A 5 mm steel plate with stop cylinders closes the end of a flat bed that is only 15 mm thick. Two of these parts, one on each long edge of the bed, keep that plate from rocking; six are needed a year. Take heights from the middle of the bed's thickness. The stops press the plate toward the bed with 483 N, which acts 12.5 mm above that level and between the two edges, 204 mm apart. A table moves past 42 mm above, and a tray's rim runs 52 mm below. Oil and chips fall on everything here.

The bed's end alone is a poor seat. Its upper edge is only 7.5 mm above the middle, so the force acts 5 mm higher and would tip the plate at every stop. The answer is a taller face at both sides.

Each cheek is a piece of 50 × 12 mm S235 flat bar, 87 mm long, sawn and drilled in a jig. It stands 19.5 mm above the middle of the bed and 30.5 mm below it, clear of table and rim. Two M6 screws, 38 mm apart, clamp it to the bed's edge.

Two M6 threads in its end hold the plate. The cheek's upper edge lies 7 mm above the line of the force, so each stop now presses the plate onto its seat.

The holes for the clamping screws run straight through, so one piece fits either side.

The model, in build123d:

```python
"""Ring cheek."""

from typing import NamedTuple
from build123d import *

RIGHT = (1, 0, 0)
BACK = (0, 1, 0)
FRONT = (0, -1, 0)
SINKING = (Align.CENTER, Align.CENTER, Align.MAX)
G18, G14, G38 = 9.73, 13.16, 16.66  # pipe threads ISO 228, outside diameters
PITCH = {3: 0.5, 4: 0.7, 5: 0.8, 6: 1, 8: 1.25, 10: 1.5, 12: 1.75, G18: 0.907, G14: 1.337, G38: 1.337}
CLEARANCE = {3: 3.4, 4: 4.5, 5: 5.5, 6: 6.6, 8: 9, 10: 11}
COUNTERBORE = {4: 8, 5: 10, 6: 11, 8: 15}


def aim(point, way, side=None):
    """A place whose z axis points that way, and whose x axis points to that side."""
    side = side or (BACK if abs(Vector(way).X) > 0.9 else RIGHT)
    return Plane(origin=point, x_dir=side, z_dir=way).location


class Room(NamedTuple):
    """The space that a prismatic piece fills. Its lower front left corner is the piece's origin."""
    x0: float
    x1: float
    y0: float
    y1: float
    z0: float
    z1: float

    at = property(lambda s: Pos(s.x0, s.y0, s.z0))
    size = property(lambda s: (s.x1 - s.x0, s.y1 - s.y0, s.z1 - s.z0))
    x = property(lambda s: (s.x0 + s.x1) / 2)
    y = property(lambda s: (s.y0 + s.y1) / 2)
    z = property(lambda s: (s.z0 + s.z1) / 2)

    def datum(self):
        """Lets features be placed by the machine's coordinates."""
        return Locations((-self.x0, -self.y0, -self.z0))

    def plan(self):
        """Sketch plane on the underside, in the machine's x and y; it extrudes upward."""
        return Plane(origin=(-self.x0, -self.y0, 0))

    def face(self):
        """Sketch plane on the back, in the machine's x and z; it extrudes to the front."""
        return Plane(origin=(-self.x0, self.y1 - self.y0, -self.z0), x_dir=RIGHT, z_dir=FRONT)

    def end(self):
        """Sketch plane on the left end, in the machine's y and z; it extrudes to the right."""
        return Plane(origin=(0, -self.y0, -self.z0), x_dir=BACK, z_dir=RIGHT)


class Fasteners:
    """A set of like screws or nuts. seats: where they bear; way: where their heads point; sunk: depth of the counterbore."""
    sets = []

    def __init__(self, kind, d, length, way, seats, sunk=0, frame=Location()):
        self.kind, self.d, self.length, self.way, self.seats, self.sunk, self.frame = kind, d, length, way, seats, sunk, frame
        self.name = f"{kind} M{d}" + (f"x{length}" if length else "")
        first = sum(len(s.seats) for s in self.sets if s.name == self.name) + 1
        self.copies = [f"{self.name}-{first + k}" for k in range(len(seats))]
        self.sets.append(self)


BED = Room(227, 535, 45, 328, 888, 900)
SLIDE_PAD = Room(491, BED.x1, BED.y0, 300, BED.z1, 916)
PACKER = Room(SLIDE_PAD.x0, BED.x1, 75, 290, SLIDE_PAD.z1, 935)
LONG_BED = Room(PACKER.x0, 1022, 82, 286, PACKER.z1, 950)
STAR_T = 5
RING_X = LONG_BED.x1
RING_CHEEK = Room(935, RING_X, LONG_BED.y0 - 12, LONG_BED.y0, 912, 962)
CHEEK_SHIFT = LONG_BED.y1 - RING_CHEEK.y0
CHEEK_SCREWS = [Fasteners("Cap screw", 6, 25, way, [(x, y, LONG_BED.z) for x in (944, 982)]) for way, y in ((FRONT, RING_CHEEK.y0), (BACK, RING_CHEEK.y1 + CHEEK_SHIFT))]
RING_SCREWS = Fasteners("Cap screw", 6, 16, RIGHT, [(RING_X + STAR_T, RING_CHEEK.y + y, z) for y in (0, CHEEK_SHIFT) for z in (921, 933)])


def block(room, r=0, mode=Mode.ADD):
    """The room as a solid or a pocket, its upright edges rounded by r."""
    with BuildPart(mode=Mode.PRIVATE) as box:
        Box(*room.size, align=Align.MIN)
        if r:
            fillet(box.edges().filter_by(Axis.Z), r)
    add(room.at * box.part, mode=mode)


def hole(d, points, way, depth):
    """Holes into a face that looks that way."""
    with Locations(*[aim(p, way) for p in points]):
        Cylinder(d / 2, depth, align=SINKING, mode=Mode.SUBTRACT)


def tapped(d, points, way, depth, pitch=None):
    """Threads of that depth, drilled two pitches deeper."""
    pitch = pitch or PITCH[d]
    hole(d, points, way, depth)
    hole(round(20 * (d - pitch) + 0.01) / 20, points, way, depth + 2 * pitch)


def clear(*sets):
    """Clearance holes and counterbores for these screws."""
    for s in sets:
        hole(CLEARANCE[s.d], s.seats, s.way, s.length)
        if s.sunk:
            hole(COUNTERBORE[s.d], s.seats, tuple(-v for v in s.way), s.sunk)


def tap(*sets):
    """Threads for these screws."""
    for s in sets:
        tapped(s.d, s.seats, s.way, s.length + 2 * PITCH[s.d])


with BuildPart() as cheek, RING_CHEEK.datum():
    block(RING_CHEEK)
    clear(CHEEK_SCREWS[0])
    tap(RING_SCREWS)

result = cheek.part
```
